This rear half of a toy robot's hip shell holds two legs and carries the turning torso; sizes are in mm from the waist axis and the floor, and 100,000 are needed a year. It meets the front half in the plane of that axis, where 2 mm pegs stand 2.5 proud at 15.7 to each side, 46 high, and it clamps the legs' lugs (2 thick, 6 high, bored at 13.2 to each side, 21 and 31 high) at their rear faces, 1 behind the plane, with four 2 mm screws that run from the rear through these lugs and the ball kicker's, which lie in front of them, into the front half; the legs' flats lie 18.9 out and press on this part with 94 N, 15 behind the plane, and their spigots, 5.6 thick, enter 40 high. The torso's 14 mm stem turns 25° each way in a deck with its top at 50.6, its flange squeezes a 1.5 mm rubber ring from 2.7 below that, its stop lugs (radius 12 to 14.5, 3.6 wide) dip 1.5 into the deck, and its belly has radius 23.6 at height 54.7.

The part needs stiff side walls, a true half bore and a clean outside, so it is one ABS moulding with 1.5 mm walls, drawn rearward from the seam.

- Four tubes reach from the back wall to the lugs. Each ends 1 mm behind the seam, clamps its lug and sinks a screw head. A web ties each tube to the side wall.
- Lands 4 mm high run 15 mm rearward at both lug heights. They take the 94 N where the webs back the wall.
- The deck is 1.5 mm thick, which leaves the ring 1.2 mm. The bore is bevelled 0.5 mm there and the seam 0.4 mm, both more than the 0.3 mm squeeze, so closing the halves wedges the ring in. Two ribs under the deck carry it when the torso is levered.
- Slots 7.8 mm long stop the lugs at 25°.
- Sockets for the pegs align both halves of the bore.
- The dish clears the belly by 0.5 mm. Where it would run out in a sharp rear edge, the waistband is cut back to a land.

CAD program (build123d, mm):

```python
"""Hips back."""

import math
from functools import cache
from build123d import *

WALL = 1.5
RIB = 1.1
DRAFT = 0.7  # degrees, on posts, ribs and pockets
LEAST_DRAFT = 0.55
LEAN = 1.2  # degrees, on the flanks of sculpted bodies
PLAY = 0.1
FAR = 60  # a length that passes through any shell
BOSS_R, WELL_R, HEAD_R = 2.2, 3.2, 2.2  # for 2 mm tapping screws
CLEAR_R = 1.15
PEG_R, PEG_L, SOCKET_R = 1, 2.5, 2  # moulded pegs that locate one shell on the other
HIPS = ((12, 11, 5, 7, 4, 4), (12.4, 15.2, 10.5, 13, 5, 5), (14, 17.6, 15.2, 17.1, 5, 5), (17, 18.7, 19.7, 20.8, 5, 5), (21, 18.8, 23.2, 23.4, 5, 5),
        (26, 18.8, 25.6, 24.6, 5, 5), (32, 18.8, 26.5, 24.7, 5, 5), (41, 18.8, 25.4, 24.6, 5, 5), (45.5, 19.2, 24.2, 24.4, 4.2, 4.4),
        (49, 21, 23, 22.8, 3.3, 3.3), (51.2, 24.4, 22.3, 22.2, 2.6, 2.6), (52.4, 27.6, 22, 22, 2.2, 2.2), (54.5, 28.8, 21.8, 21.8, 2, 2),
        (57, 28.8, 21.6, 21.6, 2, 2), (58.7, 27.6, 20.4, 20.4, 2, 2), (59.3, 23, 16, 16, 2, 2))
BIG_STEM_R = 7
CORD = 1.5
RING_LEAD = 0.5
FLANGE_W = 2.2
WAIST_TURN = 25
WAIST_LUG = (12, 14.5, 1.8)  # from and to radius, half thickness
WAIST_Z = 50.6
BELLY = ((18.8, 49), (23.6, 54.7), (25.6, 59.7), (29.4, 61.3), (36, 66))  # radius, height
HIPS_FLOOR, HIPS_LIP = 12.1, 56.8
BELT_LAND = ((14.6, 54), (17.7, 54.1), (21, 56.7), (22.5, 58.4))  # x and z of the line that blunts the waistband's rear edge
HIP_SCREW_X, HIP_SCREWS_Z, HIP_LUG, SPIGOT_Z, SPIGOT_R = 13.2, (21, 31), (1, 3), 40, 2.8  # lug: half thickness, half height
HIP_PEG = (15.7, 46)
HIP_SEAT, HIP_LAND = (18.9, 15, 16.5, 35), 2  # the flat on each leg's inner side: x, half length, foot, top; half height of the hips' lands under it


def tan(degrees):
    return math.tan(math.radians(degrees))


def polar(radius, degrees, about=(0, 0)):
    return (about[0] + radius * math.cos(math.radians(degrees)), about[1] + radius * math.sin(math.radians(degrees)))


def rearward(x, y, z):
    """A frame that looks to the robot's back."""
    return Plane((x, y, z), x_dir=(1, 0, 0), z_dir=(0, 1, 0))


def flipped(at):
    return Plane(at.origin, x_dir=at.x_dir, z_dir=-at.z_dir)


def moved(at, x, y, z=0):
    return Plane(at.from_local_coords((x, y, z)), x_dir=at.x_dir, z_dir=at.z_dir)


def sided(at, side):
    """The frame as it lies on the robot's left (1) or right (-1)."""
    origin, x_dir, z_dir = (Vector(side * v.X, v.Y, v.Z) for v in (at.origin, at.x_dir, at.z_dir))
    return Plane(origin, x_dir=x_dir, z_dir=z_dir)


def turned(profile, at=Plane.XY):
    """A body of revolution from (radius, height) corners."""
    with BuildPart() as body:
        with BuildSketch(Plane.XZ):
            with BuildLine():
                Polyline(*profile, close=True)
            make_face()
        revolve(axis=Axis.Z)
    return at * body.part.solid()


def post(at, radius, start, end, draft=DRAFT):
    """A round post or hole that has its radius at start and widens toward end."""
    return turned([(0, start), (radius, start), (radius + abs(end - start) * tan(draft), end), (0, end)], at)


def slab(at, outline, start, end, draft=DRAFT):
    """An outline, drawn at start, that narrows toward end."""
    face = outline if outline.normal_at().Z > 0 else -outline
    way = (0, 0, abs(end - start))
    body = Solid.extrude_taper(face, way, draft) if draft else Solid.extrude(face, way)
    return at.offset(start) * (body if end > start else body.mirror(Plane.XY))


def polygon(corners, radius=0):
    with BuildSketch() as outline:
        with BuildLine():
            Polyline(*corners, close=True)
        make_face()
        if radius:
            fillet(outline.vertices(), radius)
    return outline.sketch.face()


def box(x0, x1, y0, y1, radius=0):
    return polygon([(x0, y0), (x1, y0), (x1, y1), (x0, y1)], radius)


def beside(points, by, closed=False):
    """The points, moved to the left of their line."""
    count, out = len(points), []
    for k, point in enumerate(points):
        before, after = (points[k - 1], points[(k + 1) % count]) if closed else (points[max(k - 1, 0)], points[min(k + 1, count - 1)])
        way = (Vector(after) - Vector(before)).normalized()
        out.append((point[0] - by * way.Y, point[1] + by * way.X))
    return out


def beyond(at):
    """All that lies on the side to which the frame looks."""
    return slab(at, box(-250, 250, -250, 250), 0, 250, 0)


def clipped(features, body):
    """Ribs and bosses, ended inside a wall."""
    return [solid for feature in features for solid in (feature & body).solids()]


def even(rows, count):
    """Rows at even steps, on curves that pass through the given ones and never overshoot them."""
    steps = [math.hypot(b[0] - a[0], max(abs(v - u) for u, v in zip(a[1:5], b[1:5]))) for a, b in zip(rows, rows[1:])]
    rates = [[(v - u) / h for u, v in zip(a, b)] for a, b, h in zip(rows, rows[1:], steps)]
    slopes = [rates[0], *([2 * p * q / (p + q) if p * q > 0 else 0 for p, q in zip(a, b)] for a, b in zip(rates, rates[1:])), rates[-1]]
    out = []
    for i in range(count):
        s, k = i * sum(steps) / (count - 1), 0
        while k < len(steps) - 1 and s > steps[k]:
            s, k = s - steps[k], k + 1
        t, h = s / steps[k], steps[k]
        out.append([(1 + 2 * t) * (1 - t) ** 2 * a + t * (1 - t) ** 2 * h * p + t * t * (3 - 2 * t) * b + t * t * (t - 1) * h * q
                    for a, b, p, q in zip(rows[k], rows[k + 1], slopes[k], slopes[k + 1])])
    return out


def closed_curve(points):
    return Wire([Edge.make_spline(points, periodic=True, parameters=list(range(len(points) + 1)))])


def ring(z, left, right, front, back, middle, *fullness, count=36):
    """Points round one section: four quarters of superellipses, each with its draft."""
    points = []
    for k in range(count):
        c, s = polar(1, 360 * ((k + 0.5) / count + 1 / 6))
        n = fullness[(0 if c > 0 else 1) if s > 0 else (3 if c > 0 else 2)]
        r = (abs(c) ** n + abs(s) ** n) ** (-1 / n)
        a, b = right if c > 0 else left, back if s > 0 else front
        points.append(Vector(c * r * (a - tan(LEAN) * abs(s * r) * b), middle + s * r * (b - tan(LEAN) * abs(c * r) * a), z))
    return points


@cache
def sculpted(rows, inset, count=24):
    """A smooth body along Z through rows (z, left, right, front, back, middle, four fullnesses), or the one that lies inset under its face."""
    rings, wires = [ring(*row) for row in even(rows, count)], []
    for i, points in enumerate(rings):
        below, above, sunk = rings[max(i - 1, 0)], rings[min(i + 1, count - 1)], []
        for k, point in enumerate(points):
            out = (points[(k + 1) % len(points)] - points[k - 1]).cross(above[k] - below[k]).normalized()
            sunk.append(point - out * inset)
        if i in (0, count - 1):
            height = sum(p.Z for p in sunk) / len(sunk)
            sunk = [Vector(p.X, p.Y, height) for p in sunk]
        wires.append(closed_curve(sunk))
    return Solid.make_loft(wires)


def upright(rows, inset=0, count=24):
    return sculpted(tuple((z, half, half, front, back, 0, m, m, n, n) for z, half, front, back, n, m in rows), inset, count)


def under(at, start=0, slope=DRAFT):
    """All that lies under a very flat pyramid, which has the frame's height at the radius start: a face with draft to both halves of a mould."""
    reach = 150
    base = Pos(0, 0, -reach * tan(slope)) * polygon([polar(reach, 90 * k) for k in range(4)])
    with BuildPart() as body:
        add(Solid.make_loft([base.wire(), Vertex(0, 0, 0)], ruled=True))
        extrude(base, reach, dir=(0, 0, -1))
    return at.offset(start * tan(slope)) * body.part.solid()


def level(z, way=1):
    """A level frame that looks up or down."""
    return Plane((0, 0, z), x_dir=(1, 0, 0), z_dir=(0, 0, way))


WAIST = flipped(Plane.XY.offset(WAIST_Z))
SIDES = (1, -1)


@cache
def hips_body(inset=0):
    return upright(HIPS, inset, 44) & under(level(HIPS_FLOOR + inset, -1))


def hips_dish():
    """The room in which the belly turns."""
    line = beside(BELLY[:3], -0.5)
    return turned([(0, line[0][1]), *line, (line[-1][0], 110), (0, 110)]) & under(WAIST.offset(0.03), BIG_STEM_R)


IN_FRONT = beyond(Plane.XZ)


def well(at, nest=0.8, length=40):
    """The tube in which a screw's head is sunk; nest is how far its end reaches over a boss, and is 0 here, where it ends flat on a lug."""
    return post(at, WELL_R, -nest, length)


def well_hole(at, nest=0.8, length=40, clear=CLEAR_R):
    mouth = [(0, -nest), (BOSS_R + 2 * PLAY, -nest), (BOSS_R + PLAY, 0)] if nest else [(0, 0)]
    return turned([*mouth, (clear, 0), (clear, WALL), (HEAD_R, WALL), (HEAD_R + length * tan(DRAFT), length), (0, length)], at)


def bore(at, radius, start, end, draft=0):
    """A hole that has its radius at end and a lead-in at start."""
    step, mouth = math.copysign(0.25, end - start), radius + abs(end - start) * tan(draft)
    return turned([(0, start), (mouth + 0.2, start), (mouth, start + step), (radius, end), (0, end)], at)


def peg(at, length=30):
    """It stands behind the frame, and reaches through it into a socket."""
    return turned([(0, PEG_L), (PEG_R - 0.35, PEG_L), (PEG_R - 0.02, PEG_L - 0.45), (PEG_R + length * tan(LEAST_DRAFT), -length), (0, -length)], at)


def peg_socket(at, length=30):
    return post(at, SOCKET_R, 0, length, LEAST_DRAFT)


def peg_hole(at, depth):
    return bore(at, PEG_R + 0.07 - depth * tan(LEAST_DRAFT), 0, depth, LEAST_DRAFT)


def stem_hole(at, radius, wall):
    """In a wall whose halves close sideways under a friction ring: bore and seam are bevelled deeper than the ring is squeezed, and wedge it in."""
    bore_r, reach, ramp = radius + PLAY, radius + CORD + 0.5, 3 * RING_LEAD
    hole = turned([(0, -FAR), (bore_r, -FAR), (bore_r, wall - RING_LEAD), (bore_r + 2 * RING_LEAD, wall + RING_LEAD), (0, wall + RING_LEAD)], at)
    wedge = polygon([(0, wall - RING_LEAD + PLAY), (2 * ramp, wall + RING_LEAD - PLAY), (-2 * ramp, wall + RING_LEAD - PLAY)])
    return hole + slab(Plane(at.origin, x_dir=at.y_dir, z_dir=at.x_dir), wedge, -reach, reach, 0)


SIDE_VIEW = Plane.YZ
HIP_SCREWS = [rearward(side * HIP_SCREW_X, HIP_LUG[0], z) for z in HIP_SCREWS_Z for side in SIDES]  # each clamps a leg's lug and one of the kicker's
HIP_PEGS = [rearward(side * HIP_PEG[0], 0, HIP_PEG[1]) for side in SIDES]  # they align the halves of the waist's bore


def hips_seam_holes():
    thick, high = HIP_LUG
    reach = WAIST_LUG[1] * math.sin(math.radians(WAIST_TURN)) + WAIST_LUG[2] * math.cos(math.radians(WAIST_TURN))
    holes = [hips_dish(), stem_hole(WAIST, BIG_STEM_R, WALL)]
    for side in SIDES:
        at = sided(SIDE_VIEW, side)
        slot = box(*sorted((side * (BIG_STEM_R + 2.8), side * (WAIST_LUG[1] + 0.6))), WAIST_Z - WALL - 1, WAIST_Z + 1)
        holes += [slab(Plane.XZ, slot, 0, way * reach) for way in SIDES]
        holes.append(post(moved(at, 0, side * SPIGOT_Z), SPIGOT_R + 0.15, HIP_SCREW_X + 3.7, FAR, 0))
        holes += [slab(at, box(-thick - 0.2, thick + 0.2, side * z - high - PLAY, side * z + high + PLAY), HIP_SCREW_X + 3.7, FAR, 0) for z in HIP_SCREWS_Z]
    return holes


def hip_lands():
    """The legs lie against them, before and behind each lug, where the screws' webs back the wall."""
    x, half, _, _ = HIP_SEAT
    sections = [box(*sorted((side * (x - WALL), side * (x - PLAY / 2))), z - HIP_LAND, z + HIP_LAND) for z in HIP_SCREWS_Z for side in SIDES]
    return [slab(Plane.XZ, section, 0, way * half, LEAST_DRAFT) for section in sections for way in SIDES]


@cache
def hips_shell():
    deck = post(Plane.XY, 40, WAIST_Z - 3, WAIST_Z + 1.5, 0) - under(WAIST.offset(0.03), BIG_STEM_R) - under(level(WAIST_Z - WALL), BIG_STEM_R)
    with BuildPart() as shell:
        add(hips_body())
        add(hips_body(WALL) & under(level(HIPS_LIP)), mode=Mode.SUBTRACT)
        add(clipped([deck], hips_body(WALL / 2)))
        add(hip_lands())
        add(hips_seam_holes(), mode=Mode.SUBTRACT)
    return shell.part


def hip_webs(start, end):
    return [slab(at, box(*sorted((0, math.copysign(8, at.origin.X))), -0.9, 0.9), end, start) for at in HIP_SCREWS]


def hip_pegs(way):
    """Pegs in the front and sockets in the back, each on a web."""
    webs = [slab(at, box(*sorted((0, math.copysign(8, at.origin.X))), -0.8, 0.8), way * 30, way * 0.3, LEAST_DRAFT) for at in HIP_PEGS]
    return [*((peg_socket if way > 0 else peg)(at) for at in HIP_PEGS), *webs]


def deck_ribs(way):
    """They carry the waist's deck when the torso is levered."""
    near = BIG_STEM_R + FLANGE_W + 0.3
    return [slab(Plane.XZ, box(*sorted((side * near, side * (near + RIB + 0.4))), WAIST_Z - 4.4, WAIST_Z - WALL / 2), -30 * way, -8.4 * way, LEAST_DRAFT) for side in SIDES]


def belt_lands():
    """Where the belly's dish runs out through the waistband at a flat angle, the edge is cut back to a land that falls to the rear."""
    outlines = [polygon([(side * x, z) for x, z in (*BELT_LAND, (BELT_LAND[-1][0], 64), (BELT_LAND[0][0], 64))]) for side in SIDES]
    return [slab(Plane.XZ, outline, -20, -8, LEAN) for outline in outlines]


with BuildPart() as shell:
    add(hips_shell())
    add([IN_FRONT, *belt_lands()], mode=Mode.SUBTRACT)
    add(clipped([*(well(at, 0) for at in HIP_SCREWS), *hip_webs(0.3, 30), *deck_ribs(1), *hip_pegs(1)], hips_body(WALL / 2)))
    add([*(well_hole(at, 0) for at in HIP_SCREWS), *(peg_hole(at, 12) for at in HIP_PEGS)], mode=Mode.SUBTRACT)

result = shell.part
```
